A sterile line ends in a male luer lock to ISO 80369-7, and this part closes it until use and again afterwards. With the tip of the male cone as datum, the cone is 3.96 mm across there and widens by 6% of its length; the mouth of the lock collar lies 2.2 mm back and its floor 8.4 mm back. Inside the collar is a two-start thread, 8 mm at the root, 7 mm at the crest, lead 5 mm. Gloved fingers close the part with 120 N mm, and it must hold 0.5 bar. Plan for 30,000 a year.

The seal is a taper on a taper, so the cap needs a rigid, accurate plastic: injection moulded PC.

The socket is 4.29 mm at its mouth with the same 6% taper, and 7.6 mm deep. The cone enters 5.8 mm and wedges by 0.02 mm on diameter, which leaves 1.8 mm before the blind end. The cap's face stops 2.6 mm short of the collar's floor, so the tapers alone stop and seal it.

Two lugs, 7.78 mm across, reach 0.39 mm past the thread's crests. Their backs slope with the thread, so they bear on their full width. The 6.5 mm neck passes inside the 7 mm crests and leaves a 1.1 mm wall just behind the mouth's chamfer.

The grip is 11 mm across eight flats and 2.8 mm thick. It stays 3 mm clear of the lock collar when closed. A core forms the taper, and two slides form the neck and lugs.

The model, in CadQuery:

```python
"""Luer cap. z = 0 is the face at the socket's mouth, 5.8 mm back from the male cone's tip when closed; +z runs toward the grip."""

from math import cos, pi, radians, tan
import cadquery as cq

LUER_TAPER = 0.06
CAP_MOUTH_D = 4.29
CAP_DEPTH = 7.6
LOCK_LEAD = 5
CAP_HUB_D, CAP_HUB_L, CAP_GRIP_D, CAP_GRIP_T, CAP_FLATS, CAP_FLATS_D = 6.5, 6.8, 11.7, 2.8, 8, 11
LUG_D = 7.78
LUG_W = 2.8
LUG_T = 1.2
LUER_EDGE = 0.25
LUG_RISE = LUG_W * LOCK_LEAD / (pi * LUG_D)  # the lugs' backs slope with the thread
DRAFT = tan(radians(1))

top_z = CAP_HUB_L + CAP_GRIP_T

# Two lugs run in the lock thread
lug = (
    cq.Workplane("XZ")
    .workplane(offset=CAP_HUB_D / 2 - 0.5)
    .polyline([(-LUG_W / 2, 0), (LUG_W / 2, 0), (LUG_W / 2, LUG_T), (-LUG_W / 2, LUG_T - LUG_RISE)])
    .close()
    .extrude(LUG_D / 2)
)
lugs = lug.union(lug.rotate((0, 0, 0), (0, 0, 1), 180)).intersect(
    cq.Workplane("XY").circle(LUG_D / 2).extrude(LUG_T)
)

body = (
    cq.Workplane("XZ")
    .polyline([
        (CAP_MOUTH_D / 2 + LUER_EDGE, 0),
        (CAP_HUB_D / 2, 0),
        (CAP_HUB_D / 2, CAP_HUB_L - 0.5),
        (CAP_HUB_D / 2 + 0.3, CAP_HUB_L - 0.2),
        (CAP_GRIP_D / 2, CAP_HUB_L),
        (CAP_GRIP_D / 2 - CAP_GRIP_T * DRAFT, top_z - 0.4),
        (CAP_GRIP_D / 2 - 0.7, top_z),
        (0, top_z),
        (0, CAP_DEPTH),
        ((CAP_MOUTH_D - LUER_TAPER * CAP_DEPTH) / 2, CAP_DEPTH),
        ((CAP_MOUTH_D - LUER_TAPER * LUER_EDGE) / 2, LUER_EDGE),
    ])
    .close()
    .revolve(360, (0, 0), (0, 1))
)

# Flats on the grip
flats = (
    cq.Workplane("XY")
    .polygon(CAP_FLATS, (CAP_FLATS_D + 2 * CAP_HUB_L * DRAFT) / cos(pi / CAP_FLATS))
    .extrude(top_z, taper=1)
    .rotate((0, 0, 0), (0, 0, 1), 180 / CAP_FLATS)
)

result = body.union(lugs).intersect(flats)
```
